- Origin: wrist centre. The last wrist drive turns about y; the tool points to −z.
- The bracket links that drive to a force sensor and hand. The same part also carries the 1.5 kg head.
- Drive output: Ø32, face at y = −43.5 looking to −y; four M3 on Ø23 and a 3 mm dowel.
- Sensor: Ø62, face at z = −48; four M4 threads on Ø44; pilot Ø20, 2 mm high.
- Keep free: 33 mm round the y axis from y = −41 back, as the output stands 2.5 mm proud of the drive's fixed ring; and everything beyond y = −53.
- A 4 mm cable leaves the output's centre and must enter the sensor's centre.
- A small front cover is fixed to the bracket's sides.
- Load: 25 N m peak about either wrist axis.
- Two for the wrists and one for the head: 300 a year.

Output and sensor face square to each other, so the bracket is an L: a 6.5 mm leg on the drive and a 7 mm round foot on the sensor. I mill it from a 7075-T6 block, because the two seats must stay true to each other and the leg has little room to be thick.

A recess 1.5 mm deep centres the leg on the output. A Ø20 bore takes the sensor's pilot.

The cable comes out in front, turns down and has to get back behind the leg. A 7 mm slot from the output's centre towards the foot lets it do both. That leaves 33 mm of the leg's 40 mm width, and 26.2 mm where two of the output's 3.4 mm screw holes lie beside the slot. Even if all of that were as thin as under the recess, 5 mm, peak torque would give 25,000 / (26.2 × 5²/6) = 229 MPa, well within the alloy.

In plan, the foot's round edge runs into the leg with a 6.5 mm radius, for the cutter. Two M2.5 threads in the leg's edges hold the cover.

The model, in build123d:

```python
"""Tool bracket. Carries a hand, or the head."""

import math
from dataclasses import dataclass
from itertools import groupby
from typing import NamedTuple
from build123d import *

SLIP = 0.04
LEAD = 0.4
PITCH = {2: 0.4, 2.5: 0.45, 3: 0.5, 4: 0.7, 5: 0.8, 6: 1, 8: 1.25, 10: 1.5}
CLEARANCE = {2: 2.4, 2.5: 2.9, 2.9: 3.3, 3: 3.4, 4: 4.5, 5: 5.5, 6: 6.6, 8: 9, 10: 11}
HEAD = {2: 3.8, 2.5: 4.5, 2.9: 5.6, 3: 5.5, 4: 7, 5: 8.5, 6: 10, 8: 13, 10: 16}  # ISO 4762; 2.9 is the screw for plastics
SUNK_HEAD = 2.24  # ISO 10642, in thread diameters
X = (1, 0, 0)
Y = (0, 1, 0)
Z = (0, 0, 1)
NY = (0, -1, 0)
NZ = (0, 0, -1)
UP = (Align.CENTER, Align.CENTER, Align.MIN)
CUT = Mode.SUBTRACT


@dataclass(frozen=True)
class Size:
    """One size of joint module. The output face lies on z = 0 and looks up; the properties are depths below it. Patterns are (circle, thread, count)."""
    n: int  # frame size of the strain wave set
    ratio: int
    rated: float  # N m at the output
    peak: float
    od: float  # circular spline and output bearing
    teeth: float  # pitch diameter
    spline: float  # width of the circular spline
    cup: float  # flexspline, from its boss to the circular spline
    boss: tuple  # diameter, thickness
    boss_screws: tuple
    tie_screws: tuple
    out_d: float  # output ring
    out_len: float
    out_screws: tuple
    dowel: float
    proud: float  # output ring beyond the outer ring
    seal: float  # section of the lip seal
    tube: tuple  # cable sleeve: outside, bore
    tail: tuple  # its rear bearing: bore, outside, width
    bearing: tuple  # rotor bearings: bore, outside, width
    lip: float  # wall behind each rotor bearing
    stator: tuple  # outside, bore, stack, end winding
    rotor_bore: float
    motor: tuple  # N m all day, amperes
    barrel: float
    flange: float
    floor: float  # flange behind the circular spline
    mount_screws: tuple
    post_screws: tuple
    brake: tuple  # diameter, length, ear, N m
    grams: tuple  # reducer, output bearing, motor, brake

    spline_at = property(lambda s: s.out_len + s.cup)
    spline_end = property(lambda s: s.spline_at + s.spline)
    flange_at = property(lambda s: s.spline_at - 2.5)
    seat = property(lambda s: s.spline_end + s.floor)  # where the module bears on its link
    bearing_at = property(lambda s: s.spline_end + 0.5 + s.lip)
    wall_end = property(lambda s: s.bearing_at + s.bearing[2])
    stack_at = property(lambda s: s.wall_end + 0.5 + s.stator[3])
    stack_end = property(lambda s: s.stack_at + s.stator[2])
    plate_at = property(lambda s: s.stack_end + s.stator[3] + 0.5)
    barrel_end = property(lambda s: s.plate_at + 1.5)
    plate_end = property(lambda s: s.plate_at + s.bearing[2] + s.lip)
    brake_end = property(lambda s: s.plate_end + s.brake[1])
    board_at = property(lambda s: s.brake_end + 4.5)
    board_end = property(lambda s: s.board_at + BOARD)
    journal = property(lambda s: s.bearing[0] - 1)  # seats of wave generator, brake hub and encoder
    lead_r = property(lambda s: (s.brake[0] + s.stator[0]) / 4)  # where the motor's leads leave
    lead_hole = property(lambda s: (s.stator[0] - s.brake[0]) / 2 - 1.6)
    inlet_r = property(lambda s: s.barrel / 2 - 8)  # the bus sockets; the outlet lies opposite the inlet
    outlet_r = property(lambda s: s.journal / 2 + 9)
    board_d = property(lambda s: s.barrel - 1)
    pilot = property(lambda s: s.barrel + 4 * (s.n == 40))  # diameter that centres the module in its link; 4 wider in size 40
    rear_at = property(lambda s: s.plate_at - WAVE_WASHER)  # the rear rotor bearing
    tail_end = property(lambda s: s.brake_end + 1.4)
    tail_at = property(lambda s: s.tail_end - s.tail[2])
    shaft_end = property(lambda s: s.tail_at - 0.8)
    shaft_bore = property(lambda s: s.tube[0] + 0.5)
    out_thread = property(lambda s: s.out_len - 4.5)  # depth of the output ring's threads
    mount_thread = property(lambda s: s.floor if s.mount_screws[0] < s.od else s.seat - s.flange_at)


BOARD, PILOT = 1.6, 1.5  # drive board; depth of the recess that centres a link on an output ring
WAVE_WASHER = 1
S14 = Size(14, 100, 8.5, 25, 50, 35.6, 6, 17.5, (23, 2.5), (17, 3, 6), (44, 2.5, 6), 32, 12.5, (23, 3, 4), 3, 2.5, 3, (11, 8), (10, 15, 4), (15, 21, 4), 1,
           (40, 25.5, 10, 3.5), 17, (0.125, 2.2), 53, 65, 2.5, (59, 2.5, 4), (46, 2.5, 3), (32, 9, 1.5, 0.2), (90, 135, 75, 45))
CABLE_SLOT, INSIDE_R = 7, 6.5  # slots for the harness; inside corners of milled links
CROSS = 10
WAVE_FACE = CROSS / 2 + S14.seat
HAND_LEG, HAND_R, HAND_FOOT, SENSOR_D, SENSOR_SCREWS = 6.5, 20, (-48, -41), 62, (44, 4, 4)
FLANGE_PILOT = 20


class Bore(NamedTuple):
    """A hole from at along way. kind: drill, countersunk, ream, or tap or seat, which may end in "through". m: the screw that passes or bites; sink: depth of its counterbore."""
    at: tuple
    way: tuple
    d: float
    depth: float
    kind: str = "drill"
    m: float = 0
    sink: float = 0


def clear(spots, way, m, depth, sink=0):
    return [Bore(at, way, CLEARANCE[m], depth, "drill", m, sink) for at in spots]


def tapped(spots, way, m, depth, through=False):
    return [Bore(at, way, m, depth, "tap through" if through else "tap", m) for at in spots]


def drilled(spots, way, d, depth, kind="drill"):
    return [Bore(at, way, d, depth, kind) for at in spots]


def countersink(m):
    return round(SUNK_HEAD * m + 0.2, 1)


def polar(r, angle):
    return r * math.cos(math.radians(angle)), r * math.sin(math.radians(angle))


def bolt_circle(pattern, z, start=None):
    """Places on a bolt circle about z; unless start is given, half a step off the x axis."""
    pcd, _, count = pattern
    return [(*polar(pcd / 2, (180 / count if start is None else start) + k * 360 / count), z) for k in range(count)]


def frame_at(at, z, x=None):
    return Plane(at, x, z).location if x else Plane(at, z_dir=z).location


def point(frame, at=(0, 0, 0)):
    return tuple(round(v, 9) + 0.0 for v in (frame * Pos(*at)).position)


def heading(frame, way=Z):
    return tuple(round(v, 12) + 0.0 for v in ((frame * Pos(*way)).position - frame.position).normalized())


def moved(frame, holes):
    return [h._replace(at=point(frame, h.at), way=heading(frame, h.way)) for h in holes]


def cut_holes(holes):
    """Threads are plain at the major diameter; under a blind one the tap drill goes three pitches further. A seat has a lead-in."""
    for (d, depth, kind, m, sink), alike in groupby(holes, lambda h: h[2:]):
        with Locations(*[frame_at(h.at, h.way) for h in alike]):
            Cylinder(d / 2, depth, align=UP, mode=CUT)
            if kind.startswith("seat"):
                Cone(d / 2 + LEAD, d / 2, LEAD, align=UP, mode=CUT)
            if kind == "countersunk":
                Cone(countersink(m) / 2, d / 2, (countersink(m) - d) / 2, align=UP, mode=CUT)
            if kind == "tap":
                Cylinder((d - PITCH[m]) / 2, depth + 3 * PITCH[m], align=UP, mode=CUT)
            if sink:
                Cylinder(HEAD[m] / 2 + 0.25, sink, align=UP, mode=CUT)


def profile(*corners):
    """A sketch through corners (u, v) or (u, v, radius)."""
    with BuildSketch() as sketch:
        with BuildLine():
            Polyline(*[c[:2] for c in corners], close=True)
        make_face()
        for c in corners:
            if len(c) > 2 and c[2]:
                fillet(sketch.vertices().sort_by_distance((*c[:2], 0))[0], c[2])
    return sketch.sketch


def wrap(*circles):
    """The sketch that a belt encloses round circles (u, v, radius), counter-clockwise."""
    runs = []
    for (u, v, r), (u2, v2, r2) in zip(circles, circles[1:] + circles[:1]):
        out = math.degrees(math.atan2(v2 - v, u2 - u) - math.acos((r - r2) / math.hypot(u2 - u, v2 - v)))
        runs.append((Vector(u, v) + polar(r, out), Vector(u2, v2) + polar(r2, out), out))
    with BuildSketch() as sketch:
        with BuildLine():
            for (u, v, r), before, (a, b, out) in zip(circles, runs[-1:] + runs, runs):
                if r:
                    ThreePointArc(before[1], Vector(u, v) + polar(r, before[2] + (out - before[2]) % 360 / 2), a)
                Line(a, b)
        make_face()
    return sketch.sketch


def disc(r, u=0, v=0):
    with BuildSketch() as sketch:
        with Locations((u, v)):
            Circle(r)
    return sketch.sketch


def slot(a, b, width):
    return wrap((*a, width / 2), (*b, width / 2))


def oblong(u0, u1, v0, v1, r=0):
    return profile((u0, v0, r), (u1, v0, r), (u1, v1, r), (u0, v1, r))


def slab(sketch, axis, a, b, mode=Mode.ADD, at=Location()):
    """Extrudes a sketch from a to b along x (drawn in y, z), y (drawn in x, z) or z (drawn in x, y)."""
    plane, way = {"x": (Plane.YZ.offset(a), X), "y": (Plane.XZ.offset(-a), Y), "z": (Plane.XY.offset(a), Z)}[axis]
    extrude(at * plane.location * sketch, amount=b - a, dir=heading(at, way), mode=mode)


def blended(radius, *shapes):
    """The union of sketches, with the inside corners where they meet rounded."""
    own = [v.center() for shape in shapes for v in shape.vertices()]
    with BuildSketch() as sketch:
        for shape in shapes:
            add(shape)
        fillet([v for v in sketch.vertices() if all((v.center() - p).length > 0.01 for p in own)], radius)
    return sketch.sketch


def output_dowel(s, z):
    return [(0, s.out_screws[0] / 2, z)]


def output_holes(s, thick, sink=0):
    """Through the link that an output carries, in the output's frame."""
    return clear(bolt_circle(s.out_screws, thick), NZ, s.out_screws[1], thick, sink)


def on_output(s, frame, thick, sink=0, recess=PILOT):
    """The recess, screw holes and dowel hole that put a link on an output."""
    dowel = s.dowel + 0.5 if thick > s.dowel + 3 else thick
    return moved(frame, drilled([(0, 0, -recess)], Z, s.out_d + SLIP, recess, "seat") + output_holes(s, thick, sink) + drilled(output_dowel(s, 0), Z, s.dowel, dowel, "ream"))


WAVE_OUTPUT = frame_at((0, -WAVE_FACE, 0), NY, Z)
HAND_Y = (PILOT - WAVE_FACE - HAND_LEG, PILOT - WAVE_FACE)


def sensor_holes():
    return clear(bolt_circle(SENSOR_SCREWS, HAND_FOOT[1]), NZ, SENSOR_SCREWS[1], HAND_FOOT[1] - HAND_FOOT[0])


def wrist_cap_holes():
    return [h for s in (1, -1) for h in tapped([(s * HAND_R, sum(HAND_Y) / 2, -14)], (-s, 0, 0), 2.5, 6)]


def tool_bracket_holes():
    return (on_output(S14, WAVE_OUTPUT, HAND_LEG - PILOT) + sensor_holes() + wrist_cap_holes()
            + drilled([(0, 0, HAND_FOOT[0])], Z, FLANGE_PILOT, HAND_FOOT[1] - HAND_FOOT[0], "seat through"))


with BuildPart() as bracket:
    slab(wrap((0, 0, HAND_R), (-HAND_R, HAND_FOOT[0], 0), (HAND_R, HAND_FOOT[0], 0)), "y", *HAND_Y)
    slab(blended(INSIDE_R, disc(SENSOR_D / 2), oblong(-HAND_R, HAND_R, HAND_Y[0], 0)), "z", *HAND_FOOT)
    slab(slot((0, 0), (0, -33), CABLE_SLOT), "y", *HAND_Y, CUT)
    cut_holes(tool_bracket_holes())

result = bracket.part
```
